Between the motor and the strain wave reducer of a robot joint we need a part that carries the motor shaft's front bearing and keeps the reducer's grease out of the motor.

Let z = 0 be the plane where reducer and housing meet, with z positive toward the motor. The reducer's back is open, with a 52 mm bore that is free to z = −6.2. The wave generator turns just beyond, from z = −6.6. The housing has a recess 63 mm across and 1.5 mm deep, then a 60 mm bore; the motor's winding begins at z = 4.5.

The shaft is 15 mm. Its bearing, 24 × 5 mm, sits from z = −1 to 4. The lip seal is 15 × 21 × 3 mm. The arm's load goes through the reducer's own bearing, so this one carries only the rotor, a light preload and the wave generator's thrust along the shaft, about 55 N at the joint's peak of 54 N m. Reducer and housing must end up on one axis. Yearly need: 200.

One turned ring of 6061 does three jobs: it centres, it carries the bearing and it seals.

Its nose is 51.96 mm across and fits the reducer's bore. Its body is 59.96 mm and fits the housing, so the two line up through this part. The nose ends at z = −6, 0.6 mm short of the wave generator. The body ends at z = 4, 0.5 mm short of the winding.

A flange 62.6 mm across and 1.5 mm thick fills the housing's recess and is shut in by the reducer. The shield therefore needs no screws.

The bore grows in steps toward the motor: 17 mm round the shaft, 21 for the seal, then 23.99 for a light press on the bearing. All of it, and the body, can be cut from one side in one chucking, which keeps bearing and housing fit true to each other. The seal's pocket is 4 mm deep. A 3 mm seal pressed to its floor stays 1 mm clear of the bearing.

That seal closes only the gap at the shaft. Round the ring's outside, dry faces would let oil from the grease creep past the nose, round the flange and past the body to the winding, through fits with 0.02 mm a side. At assembly the flange's face toward the reducer therefore gets an unbroken thin film of anaerobic flange sealant, just before the reducer goes on. The two faces overlap by 5.3 mm all round, which is ample for it. The film is renewed whenever the reducer has been off.

The model, in OpenSCAD:

```openscad
// Shield 20.

$fn = 96;

FIT = 0.04;  // clearance of a pilot or glued seat, taken off the shaft
PRESS = 0.01;
LEAD = 0.5;  // lead-in chamfer

// size 20
cup_d = 51;
stator_d = 60;

SHIELD_NOSE = -6;
SHIELD_FLANGE = 1.5;  // its face toward the reducer gets a film of flange sealant at assembly
BEARING = [15, 24, 5];
FRONT_BEARING = -1;
SEAL = [15, 21, 3];
SEAL_Z = SHIELD_NOSE + 1;  // pressed to the floor of its pocket, it stays 1 clear of the bearing

// The face that a turned piece is revolved from; points are [diameter, z].
module half_section(points) {
    polygon([for (p = points) [p[0] / 2, p[1]]]);
}

// The reducer's open back, which goes over the wave generator.
nose_d = cup_d + 1;

// Its nose centres the reducer and holds the seal; its flange is shut in between reducer and housing.
module shield() {
    nose = nose_d - FIT;
    flange = stator_d + 2.6;
    body = stator_d - FIT;
    back = FRONT_BEARING + BEARING[2];
    seat = BEARING[1] - PRESS;

    rotate_extrude()
        half_section([
            // outside, from the nose to the back
            [nose - 2 * LEAD, SHIELD_NOSE],
            [nose, SHIELD_NOSE + LEAD],
            [nose, 0],
            [flange, 0],
            [flange, SHIELD_FLANGE],
            [body, SHIELD_FLANGE],
            [body, back - LEAD],
            [body - 2 * LEAD, back],
            // inside, from the back to the nose
            [BEARING[1] + 2 * LEAD, back],
            [seat, back - LEAD],
            [seat, FRONT_BEARING],
            [SEAL[1], FRONT_BEARING],
            [SEAL[1], SEAL_Z],
            [17, SEAL_Z],
            [17, SHIELD_NOSE]
        ]);
}

shield();
```
